- Task: keep welding current from passing out of a torch bracket into a robot's tool flange, while holding the two in line.
- Flange: 50 across, with a 25 mm recess of which the outer 4 mm are free, four M6 threads on a 40 circle at 45°, 135°, 225° and 315°, and a 6 mm steel pin on the same circle at 0°, standing 9 proud. At 180° a slot in its face, 4 wide and 4 deep, runs from the rim in to 21.5 from the centre.
- Bracket: end 56 across, with a 25 mm recess 3.5 deep and a like pin at 180°, also 9 proud. Its M6 screws, already insulated from the bracket, run through to the flange.
- A cloth sleeve, 65 across inside, surrounds the joint.
- Load: 6 kg and 23 N m of peak twist; the screws' clamping force is permanent.
- Warmth, spatter and metal dust, which can bridge a short gap.
- 1,500 a year.

The part has to insulate, stay stiff under clamped screws and stand warmth. Phenolic laminate does all three, where a soft thermoplastic would creep and let the screws slacken. It is turned, then drilled and milled.

Dust sets the thickness. At 14 mm thick and 56 across, the disc stands 3 mm proud of the flange, so the path over its outer surface is 3 + 14 = 17 mm.

A 24.96 spigot, 3 high, on each face enters the 25 recesses and keeps flange and bracket in line. Four 6.6 holes let the M6 screws through.

Two 6 mm holes take the pins. The pins enter from opposite faces and on opposite sides of the circle, so steel never meets steel. If one pin took all the twist, it would press with 23 / 0.02 = 1.15 kN on 6 × 9 mm, or 21 MPa. Each face has one of the holes, so the disc can be turned over.

Both holes are blind, because a through hole opens a short path. At 180° it reaches out to 20 + 3 = 23 mm from the centre and overlaps the flange's slot by 1.5 mm, so dust can get in, and there the bracket's pin ends only 14 − 9 = 5 mm from the flange, not 17. So the hole at 0° is cut from the flange's side and the one at 180° from the bracket's, each 10 deep, which leaves 14 − 10 = 4 mm of laminate under it. A drill's point would cut into that, so they are milled to size with a flat bottom, the second with the disc set on a pin in the first.

CAD program (build123d, mm):

```python
"""Insulating disc."""

from math import acos, atan2, cos, degrees, radians, sin, tan
from types import SimpleNamespace as Sizes
from build123d import *

LEAD_IN = 0.5
SLAB_CUTTER = 80
PITCH = {3: 0.5, 4: 0.7, 5: 0.8, 6: 1, 8: 1.25, 10: 1.5, 12: 1.75, 16: 2}
CLEARANCE = {3: 3.4, 4: 4.5, 5: 5.5, 6: 6.6, 8: 9, 10: 11, 12: 13.5, 16: 18}
PILOT_PLAY = 0.04
SPIGOT = 3
TOOL_PCD = 40
TOOL_RECESS = 25
DISC = (56, 14)
X, Y, Z = Vector(1, 0, 0), Vector(0, 1, 0), Vector(0, 0, 1)


def facing(way, origin=(0, 0, 0), x=None):
    """A plane that looks along way."""
    return Plane(origin, x_dir=x or (Y if abs(Vector(way).X) > 0.9 else X), z_dir=way)


def polar(radius, angle):
    return radius * cos(radians(angle)), radius * sin(radians(angle))


def bolt_circle(pcd, count, start=0):
    return [polar(pcd / 2, start + 360 * k / count) for k in range(count)]


def corners(w, h, r=0, x=0, y=0):
    return [(x - w / 2, y - h / 2, r), (x + w / 2, y - h / 2, r), (x + w / 2, y + h / 2, r), (x - w / 2, y + h / 2, r)]


def outline(points, inset=0):
    """A face through corners (x, y, radius), anticlockwise, with its sides moved in by inset."""
    spots, ends, edges = [Vector(p[0], p[1]) for p in points], [], []
    for k, (spot, point) in enumerate(zip(spots, points)):
        a, b = (spot - spots[k - 1]).normalized(), (spots[(k + 1) % len(spots)] - spot).normalized()
        turn = atan2(a.cross(b).Z, a.dot(b))
        spot += Z.cross(a + b) * (inset / (1 + a.dot(b)))
        radius = point[2] and max(point[2] - (inset if turn > 0 else -inset), 1)
        leg = radius * tan(abs(turn) / 2)
        ends.append((spot - a * leg, spot + b * leg, a if radius else None))
    for k, (start, end, way) in enumerate(ends):
        edges.append(Edge.make_line(ends[k - 1][1], start))
        if way is not None:
            edges.append(Edge.make_tangent_arc(start, way, end))
    return Face(Wire(edges))


def band(circles, inset=0):
    """The face inside a band stretched anticlockwise round circles (x, y, radius)."""
    circles = [(Vector(x, y), r - inset) for x, y, r in circles]
    pairs = list(zip(circles, circles[1:] + circles[:1]))
    normals = [degrees(atan2((q - p).Y, (q - p).X) - acos((r - s) / (q - p).length)) for (p, r), (q, s) in pairs]
    edges = []
    for k, ((p, r), (q, s)) in enumerate(pairs):
        wrap = (normals[k] - normals[k - 1]) % 360
        edges.append(Edge.make_three_point_arc(*(p + polar(r, normals[k] - wrap * f) for f in (1, 0.5, 0))))
        edges.append(Edge.make_line(p + polar(r, normals[k]), q + polar(s, normals[k])))
    return Face(Wire(edges))


def oblong(length, width, x=0, y=0):
    return band([(x + side * (length - width) / 2, y, width / 2) for side in (-1, 1)])


def polygon(points):
    return Face(Wire.make_polygon([Vector(*p) for p in points]))


def prism(face, start, end, on=Plane.XY):
    return Solid.extrude(on.offset(start) * face, on.z_dir * (end - start))


def turned(profile, on=Plane.XY):
    """A solid of revolution from corners (radius, height) or (radius, height, edge radius)."""
    return on * Solid.revolve(Plane.XZ * outline([(*p, 0)[:3] for p in profile]), 360, Axis.Z)


def feature(kind, name, on, size, depth=0, at=((0, 0),), rise=0, core=0, through=False):
    return Sizes(kind=kind, name=name, on=on, size=size, depth=depth, at=list(at), rise=rise, core=core, through=through)


def drilled(name, on, d, depth, at, **more):
    return feature("drill", name, on, d, depth, at, **more)


def bored(name, on, d, depth, **more):
    """A hole milled to size, with a flat bottom."""
    return feature("bore", name, on, d, depth, **more)


def pilot_hole(cut):
    """Diameter and depth of the hole under a tap or reamer."""
    if cut.kind == "tap":
        return round(cut.size - PITCH[cut.size] + 0.01, 1), cut.core or cut.depth + (4 if cut.through else 2.5) * PITCH[cut.size]
    return round(cut.size) - 0.2, cut.depth + 1.5


def removed(cut):
    """The material that a feature takes away."""
    solids = []
    for at in cut.at:
        if cut.kind == "slab":
            solids.append(prism(oblong(cut.size[0] + SLAB_CUTTER, SLAB_CUTTER, at[0], at[1] + (SLAB_CUTTER - cut.size[1]) / 2), -cut.depth, cut.rise, cut.on))
            continue
        if cut.kind in ("face", "pocket", "wall"):
            solids.append(prism(outline(corners(*cut.size, x=at[0], y=at[1])), -cut.depth, cut.rise, cut.on))
            continue
        if cut.kind == "slot":
            solids.append(prism(oblong(*cut.size, *at), -cut.depth, cut.rise + 0.01, cut.on))
            continue
        r, top = cut.size / 2, cut.rise + 0.01
        profile = [(0, -cut.depth), (r, -cut.depth), (r, top), (0, top)]
        if cut.kind == "groove":
            profile = [(max(x, cut.core / 2), z) for x, z in profile]
        if cut.kind == "seat":
            profile[2:3] = [(r, -LEAD_IN), (r + LEAD_IN, 0), (r + LEAD_IN, top)]
        if cut.kind in ("tap", "ream") and not cut.through:
            d, depth = pilot_hole(cut)
            profile[:1] = [(0, -depth - d / 2 * tan(radians(31 if cut.core else 20))), (d / 2, -depth), (d / 2, -cut.depth)]
        solids.append(turned(profile, cut.on.location * Pos(*at)))
    return solids


def lathe(outside, bore=()):
    return Sizes(outside=list(outside), bore=list(bore))


def stepped(steps, way):
    """Corners (radius, height) of a run of diameters; way is 1 outside and -1 in a bore."""
    points = []
    for k, (d, start, end) in enumerate(steps):
        r, edge = d / 2, d / 2 - way * LEAD_IN
        proud = [not 0 <= j < len(steps) or way * (d - steps[j][0]) > 1.5 for j in (k - 1, k + 1)]
        points += [(edge, start), (r, start + LEAD_IN)] if proud[0] else [(r, start)]
        points += [(r, end - LEAD_IN), (edge, end)] if proud[1] else [(r, end)]
    return points


def half_section(profile):
    outside = stepped(profile.outside, 1)
    bore = stepped(profile.bore, -1) or [(0, outside[0][1]), (0, outside[-1][1])]
    return Plane.XZ * polygon(outside + bore[::-1])


def shaft(d):
    return d - PILOT_PLAY


DISC_PROFILE = lathe([(shaft(TOOL_RECESS), -SPIGOT, 0), (DISC[0], 0, DISC[1]), (shaft(TOOL_RECESS), DISC[1], DISC[1] + SPIGOT)])
DISC_CUTS = [drilled("screw holes", facing(Z, (0, 0, DISC[1])), CLEARANCE[6], DISC[1], bolt_circle(TOOL_PCD, 4, 45)),
             # Blind, so that no dust gets from the flange to the bracket's pin
             bored("flange pin hole", facing(-Z), 6, 10, at=[(TOOL_PCD / 2, 0)]),
             bored("bracket pin hole", facing(Z, (0, 0, DISC[1])), 6, 10, at=[(-TOOL_PCD / 2, 0)])]

with BuildPart() as insulator:
    revolve(half_section(DISC_PROFILE), Axis.Z)
    for cut in DISC_CUTS:
        add(removed(cut), mode=Mode.SUBTRACT)

result = insulator.part
```
